When the little finger of a prosthetic hand bends at the knuckle, this piece makes its end joint bend too. With the knuckle axis as datum, x along the straight finger and z out of its back, a fixed 2 mm pin stands at (4.23, 4.53) mm; the end joint lies 35 mm from the knuckle, and the fingertip carries a 2 mm pin 5.6 mm from that joint, 44° below its own length. Fully open, the finger is raised 12° at the knuckle and bent 8° at the end joint; fully closed, it is bent 78° at the knuckle. Both pins sit in slits 1.5 mm wide, 32 N on the fingertip 30 mm beyond the end joint must be held at every angle, and 200 pieces are made a year.

The open pose fixes the distance between the pins: 34.3 mm. Over the knuckle's 90° the end joint then turns about 103°.

The pull line passes as close as 3.4 mm to the end joint, so the fingertip load becomes 32 × 30 ÷ 3.4 ≈ 280 N of tension. The slit allows little thickness; 1.2 mm leaves 0.15 mm each side.

Hard-rolled 301 sheet has ample strength at that gauge. The stress is 280 ÷ (2 × 1.085 × 1.2) ≈ 108 MPa beside a pin, and 83 MPa in the 2.8 mm bar. It also needs no plating.

Eyes of 4.2 mm blend into the bar with radii as large as their own. The profile is laser-cut; both eyes are then drilled and reamed to 2.03 mm in one jig, which gives a running fit and holds the pitch.

The model, in FreeCAD:

```python
"""Little cross link, drawn flat: the origin is the centre of the fixed pin's eye, x runs to the fingertip's pin and z through the sheet.
ANCHOR and LINK_PIN are x and z in the finger, from the knuckle axis and from the end joint."""

import math
import FreeCAD as App
import Part
from FreeCAD import Vector


def sin(degrees):
    return math.sin(math.radians(degrees))


def cos(degrees):
    return math.cos(math.radians(degrees))


def polar(radius, degrees):
    return radius * cos(degrees), radius * sin(degrees)


OPEN = -12
SHORT = 35
END_SET = 8  # bend of the end link when the finger is open
ANCHOR = polar(6.2, 47)  # fixed pin of the cross link
LINK_PIN = polar(5.6, -44)  # its pin on the end link: the middle joint turns 1.14 times the knuckle
CROSS_T = 1.2
EYE_R = 2.1
PIN = 2
RUN = 0.03
CROSS_W = 2.8
Z = Vector(0, 0, 1)


def bent(point, angle):
    """x and z of a point after flexing about y."""
    return point[0] * cos(angle) + point[1] * sin(angle), point[1] * cos(angle) - point[0] * sin(angle)


def link_pin(length, flexed, middle):
    """Where the cross link meets the end link, from the knuckle."""
    x, z = bent(LINK_PIN, middle)
    return bent((length + x, z), flexed)


def cross_length(length):
    return round(math.dist(ANCHOR, link_pin(length, OPEN, END_SET)), 1)


def profile(circles):
    """The face inside a string drawn round the circles."""

    def on_circle(circle, degrees):
        u, v, r = circle
        x, y = polar(r, degrees)
        return Vector(u + x, v + y, 0)

    following = circles[1:] + circles[:1]
    turns = []
    for (u0, v0, r0), (u1, v1, r1) in zip(circles, following):
        turns.append(math.degrees(math.atan2(v1 - v0, u1 - u0) - math.acos((r0 - r1) / math.hypot(u1 - u0, v1 - v0))))
    edges = []
    for start, end, turn, next_turn in zip(circles, following, turns, turns[1:] + turns[:1]):
        a, b = on_circle(start, turn), on_circle(end, turn)
        c = on_circle(end, next_turn)
        edges.append(Part.LineSegment(a, b).toShape())
        if (c - b).Length > 1e-6:
            # counterclockwise round the eyes, clockwise round the blends
            sweep = (next_turn - turn) % 360 if end[2] > 0 else -((turn - next_turn) % 360)
            edges.append(Part.Arc(b, on_circle(end, turn + sweep / 2), c).toShape())
    return Part.Face(Part.Wire(edges))


def link_outline(length, waist):
    """Two eyes on a bar, blended in by radii as large as theirs."""
    v = waist / 2 + EYE_R
    u = math.sqrt(4 * EYE_R**2 - v**2) + 0.1
    return [(0, 0, EYE_R), (u, -v, -EYE_R), (length - u, -v, -EYE_R), (length, 0, EYE_R), (length - u, v, -EYE_R), (u, v, -EYE_R)]


length = cross_length(SHORT)
thickness = CROSS_T
waist = CROSS_W
bore = PIN + RUN

link = profile(link_outline(length, waist)).extrude(Z * thickness)
for x in (0, length):
    link = link.cut(Part.makeCylinder(bore / 2, thickness + 2, Vector(x, 0, -1)))

result = link
Part.show(result)
```
